The upper part of a ball-throwing robot pans on a fixed column. Its motor rides with it and walks a pinion round a fixed toothed piece: yours.

Take the pan axis and the top of the fixed deck as datum, with 0° where the pinion stands in mid-travel. The pinion has module 1, 20 teeth and a 20° pressure angle. It is 60 mm from the pan axis and spans 1 to 9 mm above the deck. It swings ±22° in use and ±25° to the hard stops. The reduction is 5 to 1.

A round sleeve of 35.5 mm radius rises from the deck about the axis. The deck has two 2.3 mm pilot holes at 43 mm radius, at +50° and -50°. The moving frame sweeps past 13.5 mm above the deck.

Pan torque is 1.2 N m, 1.8 N m at peak. It should run quietly and without oil. We build 4,000 a year.

Five to one on a 20-tooth pinion means 100 teeth on a 50 mm pitch radius, but the pinion only ever sees a slice of them. ±25° is ±7 teeth. With those in mesh at each end, 19 teeth are enough, so this is a sector and no ring.

I mould it in acetal, which runs dry. The teeth are 7 mm high and overlap the pinion by 6 mm. At peak they carry 1.8 N m / 50 mm = 36 N, about 13 MPa at the root. Each tooth is 0.15 mm thinner than nominal for play. A rim 2.6 mm deep backs the roots.

A flat plate, 2.5 mm thick, carries the rim. It spans 114°, so as to reach the deck's two holes at ±50°. Its inner edge, at 35.7 mm radius, clears the sleeve by 0.2 mm. The two 2.9 mm screws place the plate, to within 0.15 mm in their 3.2 mm holes. A shift that far toward the pinion takes 0.11 mm of the teeth's 0.15 mm of play, so they still run free.

CAD program (build123d, mm):

```python
"""Pan sector."""

import functools
import math
from build123d import *

WALL = 2.5
DRAFT = 1
CLEAR = 3.2
SLEEVE_R = 35.5
MODULE = 1
SECTOR_TEETH = 100
BACKLASH = 0.15
GEAR_FACE = 7
PAN_MOTOR_ANGLE, SECTOR_SPAN, SECTOR_SCREWS = 62, (-9, 9), [(43, 12), (43, 112)]
AXES = {"X": Vector(1, 0, 0), "Y": Vector(0, 1, 0), "Z": Vector(0, 0, 1)}
CUT = Mode.SUBTRACT


def tan(angle):
    return math.tan(math.radians(angle))


def polar(r, angle):
    return r * math.cos(math.radians(angle)), r * math.sin(math.radians(angle))


def round_about(spots):
    return [polar(*spot) for spot in spots]


def across(axis, level):
    """The sketch plane square to an axis: its coordinates are x, y for Z; y, z for X; x, z for Y."""
    return {"X": Plane.YZ.offset(level), "Y": Plane.XZ.offset(-level), "Z": Plane.XY.offset(level)}[axis]


def outline(corners):
    """A polygon; a corner's third number is its radius."""
    with BuildSketch() as sketch:
        with BuildLine():
            Polyline(*[c[:2] for c in corners], close=True)
        make_face()
        for corner in corners:
            if len(corner) > 2 and corner[2] > 0:
                fillet(sketch.vertices().sort_by_distance((*corner[:2], 0))[0], corner[2])
    return sketch.face()


def prism(face, start, end, axis="Z", draft=0):
    """The face drawn from start to end along an axis; it narrows on the way by the draft, or widens if that is negative."""
    way = AXES[axis] * (end - start)
    solid = Solid.extrude(across(axis, start) * face, way)
    if not draft:
        return solid
    sides = [f for f in solid.faces() if abs(f.normal_at().dot(AXES[axis])) < 0.5]
    return solid.draft(sides, Plane(AXES[axis] * start, z_dir=way), draft)


def peg(at, d, root, tip, axis="Z", draft=0):
    """A pin of diameter d at its tip, thicker by the draft toward its root."""
    on = Plane(across(axis, root).from_local_coords(at), z_dir=AXES[axis] * (tip - root))
    length = abs(tip - root)
    return Solid.make_cone(d / 2 + length * tan(draft), d / 2, length, on) if draft else Solid.make_cylinder(d / 2, length, on)


def pegs(spots, d, root, tip, axis="Z", draft=0):
    return [peg(at, d, root, tip, axis, draft) for at in spots]


def holes(spots, d, start, end, axis="Z", draft=0):
    add(pegs(spots, d, start, end, axis, draft), mode=CUT)


def turned(corners, arc=360):
    """A profile of (r, z) corners turned about Z."""
    return Solid.revolve(Plane.XZ * outline(corners), arc, Axis.Z)


def teeth(module, count, numbers, backlash=BACKLASH):
    """The edges of 20 degree involute teeth, from root to root; tooth 0 points along +x."""
    pitch, involute = module * count / 2, lambda a: math.tan(a) - a
    base, root, tip = pitch * math.cos(math.radians(20)), pitch - 1.25 * module, pitch + module
    half = lambda r: math.degrees((math.pi * module / 2 - backlash) / (2 * pitch) + involute(math.radians(20)) - involute(math.acos(min(base / r, 1))))
    edges = []
    for k in numbers:
        middle = 360 * k / count
        rising, falling = ([polar(r, middle + side * half(r)) for r in (root, pitch, tip)] for side in (-1, 1))
        if edges:
            edges.append(Edge.make_line(edges[-1] @ 1, rising[0]))
        edges += [Edge.make_three_point_arc(*rising), Edge.make_line(rising[2], falling[2]), Edge.make_three_point_arc(*falling[::-1])]
    return edges


def toothed_arc(count, span):
    """A slice of a gear, from its centre, with the teeth of these numbers."""
    edges = teeth(MODULE, count, range(span[0], span[1] + 1))
    return Face(Wire([Edge.make_line((0, 0), edges[0] @ 0), *edges, Edge.make_line(edges[-1] @ 1, (0, 0))]))


@functools.cache
def make_pan_sector():  # tooth 0 lies on +x
    root, inner = MODULE * (SECTOR_TEETH / 2 - 1.25), SLEEVE_R + 0.2
    screws = round_about((r, a - PAN_MOTOR_ANGLE) for r, a in SECTOR_SCREWS)
    half = SECTOR_SCREWS[1][1] - PAN_MOTOR_ANGLE + 7
    with BuildPart() as sector:
        add(prism(toothed_arc(SECTOR_TEETH, SECTOR_SPAN), 0, GEAR_FACE))
        add(peg((0, 0), 2 * (root - 2.6), GEAR_FACE, 0, draft=DRAFT), mode=CUT)
        add(Rot(0, 0, -half) * turned([(inner, 0), (root - 0.3, 0), (root - 0.3, WALL), (inner, WALL)], 2 * half))
        holes(screws, CLEAR, 0, WALL)
    return sector.part


result = make_pan_sector()
```
